Design the right-hand wall of a small tracked robot for indoor use, which hangs under the deck and holds one gearmotor and five wheel axles. Measured from the deck's middle (x forward) and the floor (z up), the M3 axle screws are at (111.5, 60), (60, 28.15), (5, 28.15) and (-50, 28.15), and a fifth at z 28.15 must slide between x -107 and -101.5 to tighten the track; the motor is centred at (30, 77), with a 7 mm boss and two M3 holes at 8.5 mm fore and aft. The deck's underside is at z 107, with M3 bolts at x ±32 and ±60.5, 10 mm inboard of the wall's outer face; the wheels push up with 33 N, 26 mm outboard of that face, nothing may hang below z 15, and 2,000 are needed a year.

One piece of sheet can be both the wall and its fixing to the deck, so I laser-cut 2 mm 5052-H32 and fold two tabs inboard at the top. Both tabs lie on one bend line and are formed in one stroke.

Each tab is 46 mm long. Where they meet the bend, the wheel load gives 33 N x 30.5 mm = 1,010 N mm over 92 mm, which is 16 MPa. A tab reaches 15 mm from the outer face: the bend takes the first 4.5 mm, and the bolt at 10 mm has flat metal under its nut.

The motor's boss sits in a 7.3 mm hole, which centres it, so its two screws have 3.4 mm clearance holes. Four axles have round 3.3 mm holes. The rear one has a slot of the same width with 5.5 mm of travel.

The outline drops to z 19 along the bottom, and its nose rises to carry the front axle. Twelve small holes and nine slanted slots are cut in the same set-up.

The part in CadQuery (millimetres):

```python
"""Right side plate."""

import math
import cadquery as cq

SHEET = 2
M3_CLEAR = 3.4
SMALL_HOLE = 2.7
DECK_TOP = 109
DECK_UNDER = DECK_TOP - SHEET
BEND_R = 2.5
BOLT_X, BOLT_Y = (32, 60.5), 66
KNUCKLE = 1.5
PAD_TOP = 3.4
WHEEL_D = 46.5
DISC_HOLE = 3.3
ROAD_Z = PAD_TOP + KNUCKLE + WHEEL_D / 2
ROAD_PITCH = 55
ROAD_X = [5 + k * ROAD_PITCH for k in (1, 0, -1)]
FRONT_WHEEL = (111.5, 60)
MOTOR_AT = (30, 77)
PLATE_Y = 76  # outer face
PLATE_HALF, PLATE_BOTTOM = 69, 19
NOTCH_HALF, TAB_W = 23, 15
PLATE_TOP = DECK_UNDER - SHEET - BEND_R  # where the bend begins
TAIL_X, TAIL_TOP, TAIL_ROOT, TAIL_R = -117, 40, 57, 9
NOSE_ROOT, NOSE_TIP, NOSE_R, CHIN_X = 81, (125.5, 64), 7.5, 70
NECK_R, CHIN_R = 5, 15
TENSION_SLOT = (-107, -101.5)  # the rear wheel is drawn back until the track is just taut (10 N by hand, 5 N in the track); more only bends the plate
MOTOR_PILOT, MOTOR_SCREWS = 7.3, 17
GRID_AT, GRID_PITCH, GRID = (-16, 84.5), 8, (6, 2)
VENT_X, VENT_Z, VENT_PITCH, VENT_L, VENT_W, VENT_ANGLE = (-26, 27, 75.5), 50.5, 8, 11, 2.6, 73

AXLES = [FRONT_WHEEL, *((x, ROAD_Z) for x in ROAD_X)]


def side_plate():
    """A side plate below its bends."""
    corners = [((-PLATE_HALF, PLATE_TOP), 0), ((-PLATE_HALF, TAIL_ROOT), TAIL_R), ((TAIL_X, TAIL_TOP), TAIL_R), ((TAIL_X, PLATE_BOTTOM), TAIL_R),
               ((CHIN_X, PLATE_BOTTOM), CHIN_R), (NOSE_TIP, NOSE_R), ((PLATE_HALF, NOSE_ROOT), NECK_R), ((PLATE_HALF, PLATE_TOP), 0)]
    side = (
        cq.Workplane("XZ", origin=(0, -PLATE_Y + SHEET, 0))
        .polyline([spot for spot, _ in corners])
        .close()
        .extrude(SHEET)
    )
    for (x, z), radius in corners[1:-1]:
        corner = cq.selectors.NearestToPointSelector((x, -PLATE_Y + SHEET / 2, z))
        side = side.edges("|Y").edges(corner).fillet(radius)

    vents = [(x + k * VENT_PITCH, VENT_Z) for x in VENT_X for k in (-1, 0, 1)]
    return (
        side.faces("<Y").workplane(origin=(0, 0, 0))
        .pushPoints(AXLES)
        .hole(DISC_HOLE)
        .pushPoints([(sum(TENSION_SLOT) / 2, ROAD_Z)])
        .slot2D(TENSION_SLOT[1] - TENSION_SLOT[0] + DISC_HOLE, DISC_HOLE)
        .cutBlind(-SHEET)
        .pushPoints(vents)
        .slot2D(VENT_L + VENT_W, VENT_W, VENT_ANGLE)
        .cutBlind(-SHEET)
        .faces("<Y").workplane(origin=(MOTOR_AT[0], 0, MOTOR_AT[1]))
        .hole(MOTOR_PILOT)
        .rarray(MOTOR_SCREWS, 1, 2, 1)
        .hole(M3_CLEAR)
        .faces("<Y").workplane(origin=(GRID_AT[0], 0, GRID_AT[1]))
        .rarray(GRID_PITCH, GRID_PITCH, *GRID)
        .hole(SMALL_HOLE)
    )


def tab(x):
    """A bend and the flat of its tab, forward from x."""
    outer, flat, diagonal = BEND_R + SHEET, TAB_W - SHEET - BEND_R, math.sqrt(0.5)
    return (
        cq.Workplane("YZ", origin=(x, bend_y, PLATE_TOP))
        .moveTo(-outer, 0)
        .threePointArc((-outer * diagonal, outer * diagonal), (0, outer))
        .lineTo(flat, outer)
        .lineTo(flat, BEND_R)
        .lineTo(0, BEND_R)
        .threePointArc((-BEND_R * diagonal, BEND_R * diagonal), (-BEND_R, 0))
        .close()
        .extrude(PLATE_HALF - NOTCH_HALF)
        .edges("|Z and >Y")
        .fillet(1)
    )


bend_y = -PLATE_Y + SHEET + BEND_R
plate = side_plate()
for x in (-PLATE_HALF, NOTCH_HALF):
    plate = plate.union(tab(x))

result = (
    plate.faces(">Z").workplane(origin=(0, -BOLT_Y, 0))
    .pushPoints([(i * x, 0) for x in BOLT_X for i in (-1, 1)])
    .hole(M3_CLEAR, SHEET)
)
```
